Inside a hydraulic motor, a star-shaped rotor turns slowly while its centre circles the output axis at a radius of 2.5 mm. This part passes on the turning and leaves out the circling.

Distances run forward from the star's rear face.

- Star: splined right through, 0 to 56 mm.
- Output shaft: the same spline from 92.5 to 115.5 mm, then a clear Ø33.6 bore to a floor at 119.5 mm.
- Both splines: twelve teeth, module 2.5, 25° flanks, profile shift 0.3, Ø28 inside and Ø33 at the roots.
- Between them: a fixed Ø33 bore, through which the part is fitted.
- Rear stop: a loose ring in the star, bore 14 mm, front face at 13 mm. Another shaft's tilted end lies behind it and reaches 8.2 mm within that bore.
- Torque: 740 N·m peaks, either direction, at up to 240 rpm with six circlings a turn.
- Runs in oil up to 80 °C.
- Quantity: 10,000 a year.

The further apart the two splined heads are, the less the shaft tilts. I put one close to the ring in the star and the other deep in the output shaft, 80.5 mm apart, which gives asin(2.5/80.5) = 1.8°.

Straight teeth would still bear on their ends. Over half a 20 mm head the tilt amounts to 10 × tan 1.8° = 0.31 mm, so each flank falls away by 0.3 mm from the middle to the ends. Contact then lies about half way out.

The neck is 25.2 mm, just under the 25.25 mm tooth roots, so the hob can run out. At 740 N·m it carries 16T/πd³ = 236 MPa in shear. A 2.5 mm radius leads into each head, where a sharp corner would start a crack.

A 12 mm button at the front limits the float: without it, the head could slide 4 mm out of its spline. The rear has the same button, so the shaft fits either way round.

It is turned and hobbed from 20MnCr5, then case-hardened to 60 HRC for the rubbing teeth.

The model, in build123d:

```python
"""Cardan shaft. It points forward along +z from the middle of its rear head, which lies 23.6 forward of the star's rear face."""

import math
from functools import cache
from build123d import *

TEETH, FLANK = 12, 25
BIG, SMALL = 2.5, 1.5  # modules
TIP = {BIG: 32, SMALL: 19.5}
SHIFT = {BIG: 0.3, SMALL: 0}  # profile shift, for a neck that bears the peak torque
THIN, CROWN = 0.15, 0.3  # play a flank in a head's middle, and more at its ends: tilted, the barrelled teeth bear half way out
CARDAN_HEAD = 20
CARDAN_NECK = 25.2
TOOTH_CHAMFER = 0.8
CARDAN_BLEND = 2.5  # radius from the neck to each head; the teeth run out through it
BUTTON_D, BUTTON_H = 12, 5  # on each end of the cardan shaft; the socket's floor stops it with its teeth still in the spline
CARDAN_SPAN = 80.5
UP = (Align.CENTER, Align.CENTER, Align.MIN)
FLIP = Rot(180, 0, 0)


def polar(r, angle):
    return r * math.cos(math.radians(angle)), r * math.sin(math.radians(angle))


def turned(*points):
    """A solid of revolution from (diameter, z) corners."""
    with BuildPart() as part:
        with BuildSketch(Plane.XZ):
            Polygon(*[(d / 2, z) for d, z in points], align=None)
        revolve(axis=Axis.Z)
    return part.part


def spline(m, outside, inside, thin=0.0):
    """Twelve involute teeth between two diameters, each flank set back by thin."""
    pitch, flank = m * TEETH / 2, math.radians(FLANK)
    radii = (inside / 2, (inside + outside) / 4, outside / 2)
    rolls = [math.acos(min(pitch * math.cos(flank) / r, 1)) for r in radii]
    thick = (math.pi / 2 + 2 * SHIFT[m] * math.tan(flank) - 2 * thin / m) / TEETH + math.tan(flank) - flank
    halves = [math.degrees(thick - math.tan(a) + a) for a in rolls]
    with BuildSketch() as teeth:
        with BuildLine():
            for k in range(TEETH):
                mid, step = 360 * k / TEETH, 360 / TEETH
                rising, falling = ([polar(r, mid + side * h) for r, h in zip(radii, halves)] for side in (-1, 1))
                ThreePointArc(*rising)
                ThreePointArc(rising[2], polar(radii[2], mid), falling[2])
                ThreePointArc(*falling[::-1])
                ThreePointArc(falling[0], polar(radii[0], mid + step / 2), polar(radii[0], mid + step - halves[0]))
        make_face()
    return teeth.sketch


def root_of(m):
    return m * (TEETH - 2.5 + 2 * SHIFT[m])


def head_blank(m, length):
    """Corners of a splined head as turned, about its middle."""
    edge, half = TIP[m] - 2 * TOOTH_CHAMFER, length / 2
    return [(edge, -half), (TIP[m], TOOTH_CHAMFER - half), (TIP[m], half - TOOTH_CHAMFER), (edge, half)]


def crowned(share):
    """A flank's play at this share of the way from a head's middle to its end."""
    return THIN + CROWN * share**2


@cache
def crowned_head(m, length, neck, blend):
    """Its neck lies toward +z."""
    half = length / 2
    with BuildPart(mode=Mode.PRIVATE) as blank:
        add(turned((0, -half), *head_blank(m, length), (0, half)))
        if blend:
            Cylinder(neck / 2, length, align=UP)
            fillet(blank.faces().filter_by(Plane.XY).sort_by(Axis.Z)[1].inner_wires()[0].edges(), blend)
    reach = 1.01 + blend / half
    with BuildPart() as part:
        for share in (-reach, 0, reach):
            with BuildSketch(Plane.XY.offset(share * half)):
                add(spline(m, TIP[m] + 0.2, root_of(m), crowned(share)))
        loft()
        add(blank.part, mode=Mode.INTERSECT)
    return part.part


def wobble_shaft(modules, length, span, neck, blend=0):
    """Two crowned heads on a neck that lies under the tooth roots, for the hob to run out."""
    with BuildPart() as part:
        Cylinder(neck / 2, span, align=UP)
        for m, place in zip(modules, (Pos(), Pos(0, 0, span) * FLIP)):
            with Locations(place):
                add(crowned_head(m, length, neck, blend))
    return part.part


with BuildPart() as part:
    add(wobble_shaft((BIG, BIG), CARDAN_HEAD, CARDAN_SPAN, CARDAN_NECK, CARDAN_BLEND))
    with Locations((0, 0, CARDAN_SPAN / 2)):
        Cylinder(BUTTON_D / 2, CARDAN_SPAN + CARDAN_HEAD + 2 * BUTTON_H)

result = part.part
```
